The driven wheels of a robot vacuum sit on one steel axle under a swivelling turret. The turret is open below; we need the piece that closes it, keeps hair out of the gears and holds the axle in.

Datum: the axle's middle, x along the axle. The turret ends level with the axle's centre line. Its outline there is a circle of 33 mm cut to 24 mm wide in x, corners 2.5. It has pilots for 2.6 mm screws, heads 4.9, at y = ±12.8, and the upper halves of two 3.2 mm bearings in its end walls.

The axle is 3 mm across in the bearings. It carries a bevel gear of radius 7 between x = 4 and 8.5. The wheel hubs start at x = ±12.2. The floor is 15 below; keep 3 above it.

At a stall the gear pushes the axle level with 17 N and down with 5 N. 200,000 yearly.

The robot's weight pushes the axle up into the turret, so this piece only has to take the gear's push and keep dirt out. ABS is strong enough, and it is moulded with its parting on the axle's centre line, so each half bearing is open to the mould.

A flange 1.5 mm thick follows the turret's outline and takes the two screws. From it hangs a round trough of inner radius 8 mm, centred 0.5 mm below the axle. The gear has at least 1 mm round it. The trough's wall is 1.3 mm and its lowest point is 5.2 mm above the floor.

The end walls, about 1.4 mm thick, carry the lower halves of the 3.2 mm bores. They stay within x = ±12, so the wheel hubs keep their 0.2 mm of play. The bearing near the gear takes some 12.5 of the 17 N, or 3 MPa on 3 x 1.4 mm, and only during a stall.

Outside, the trough meets the flange in a 0.75 mm round, which the screw heads just clear.

The part in build123d (millimetres):

```python
"""Turret cap. The origin lies on the floor, 15 mm below the axle's middle; z points up."""

import math
from build123d import *

WALL = 1.5
THIN = 1.3
DRAFT = 1.0
DEEP_DRAFT = 0.6
INSIDE_R = WALL / 2  # corners between walls
PLAY = 0.2  # on the diameter of a running bore
CLEAR_D = 3.0
WHEEL_D = 30
AXLE_Z = WHEEL_D / 2
AXLE_SEAT_D = 3
AXLE_L = 45
TURRET_R = 16.5
TURRET_HALF = 12
TURRET_SCREW_Y = 12.8
MITRE_MODULE = 0.8
MITRE_TEETH = 16
LOW = (Align.CENTER, Align.CENTER, Align.MIN)
CUT = Mode.SUBTRACT


def lean(height, draft=DRAFT):
    return abs(height) * math.tan(math.radians(draft))


def drafted(outline, root, tip, mode=Mode.ADD, draft=DRAFT):
    """A wall or pocket with this outline at height root, leaning in toward height tip."""
    solids = []
    for face in outline.faces():
        solid = Solid.extrude(face, (0, 0, abs(tip - root)))
        if draft:
            solid = solid.draft([side for side in solid.faces() if abs(side.normal_at().Z) < 0.5], Plane.XY, draft)
        solids.append(Pos(0, 0, root) * (solid if tip > root else solid.mirror(Plane.XY)))
    add(solids, mode=mode)


def posts(places, root, tip, d, mode=Mode.ADD, draft=DEEP_DRAFT):
    """Round bosses or cored holes, d across at the tip and wider at the root."""
    wide = d / 2 + lean(tip - root, draft)
    with Locations(*[(x, y, min(root, tip)) for x, y in places]):
        if draft:
            Cone(*((wide, d / 2) if tip > root else (d / 2, wide)), abs(tip - root), align=LOW, mode=mode)
        else:
            Cylinder(d / 2, abs(tip - root), align=LOW, mode=mode)


def holes(places, z0, z1, d):
    posts(places, z0, z1, d, CUT, 0)


def at_height(edges, z):
    return edges.filter_by_position(Axis.Z, z - 0.01, z + 0.01)


def plan(*boxes, corner=0):
    """Rectangles (x0, x1, y0, y1) in plan."""
    with BuildSketch() as outline:
        for x0, x1, y0, y1 in boxes:
            with Locations(((x0 + x1) / 2, (y0 + y1) / 2)):
                RectangleRounded(abs(x1 - x0), abs(y1 - y0), corner) if corner else Rectangle(abs(x1 - x0), abs(y1 - y0))
    return outline.sketch


def hood(half, radius, root, axle, corner):
    """A drafted cover that stands on height root, round about an axle along x, with both ends rounded."""
    with BuildPart() as cover:
        drafted(plan((-half, half, -radius - 1, radius + 1)), root, axle + radius + 1)
        foot = radius + lean(axle - root + 1, 2)
        with BuildSketch(Plane.YZ):
            with BuildLine():
                Polyline((radius, axle), (foot, root - 1), (-foot, root - 1), (-radius, axle))
                ThreePointArc((-radius, axle), (0, axle + radius), (radius, axle))
            make_face()
        extrude(amount=half + 1, both=True, mode=Mode.INTERSECT)
        fillet([edge for edge in cover.edges() if abs(edge.center().X) > 1 and edge.center().Z > root + 0.01], corner)
    return cover.part


TURRET_SCREWS = [(0, -TURRET_SCREW_Y), (0, TURRET_SCREW_Y)]


def turret_plan(inset):
    with BuildSketch() as outline:
        Circle(TURRET_R - inset)
        Rectangle(2 * (TURRET_HALF - inset), 2 * TURRET_R + 2, mode=Mode.INTERSECT)
        fillet(outline.vertices(), 2.5 - inset)
    return outline.sketch


def axle_bore():
    with Locations(Location((0, 0, AXLE_Z), (0, 90, 0))):
        Cylinder((AXLE_SEAT_D + PLAY) / 2, AXLE_L, mode=CUT)


room = MITRE_MODULE * MITRE_TEETH / 2 + 1.6
trough = lambda half, r, corner: hood(half, r, -AXLE_Z, 0.5 - AXLE_Z, corner).mirror(Plane.XY)
with BuildPart() as cap:
    drafted(plan((-TURRET_R, TURRET_R, -TURRET_R - 1, TURRET_R + 1)), AXLE_Z, AXLE_Z - WALL, draft=0)
    add(trough(TURRET_HALF - 0.05, room + THIN, INSIDE_R + THIN))
    fillet(at_height(cap.edges(Select.NEW), AXLE_Z - WALL), INSIDE_R)
    drafted(turret_plan(0), AXLE_Z, 0, Mode.INTERSECT, 0)
    add(trough(TURRET_HALF - WALL, room, INSIDE_R), mode=CUT)
    holes(TURRET_SCREWS, AXLE_Z - WALL, AXLE_Z, CLEAR_D)
    axle_bore()

result = cap.part
```
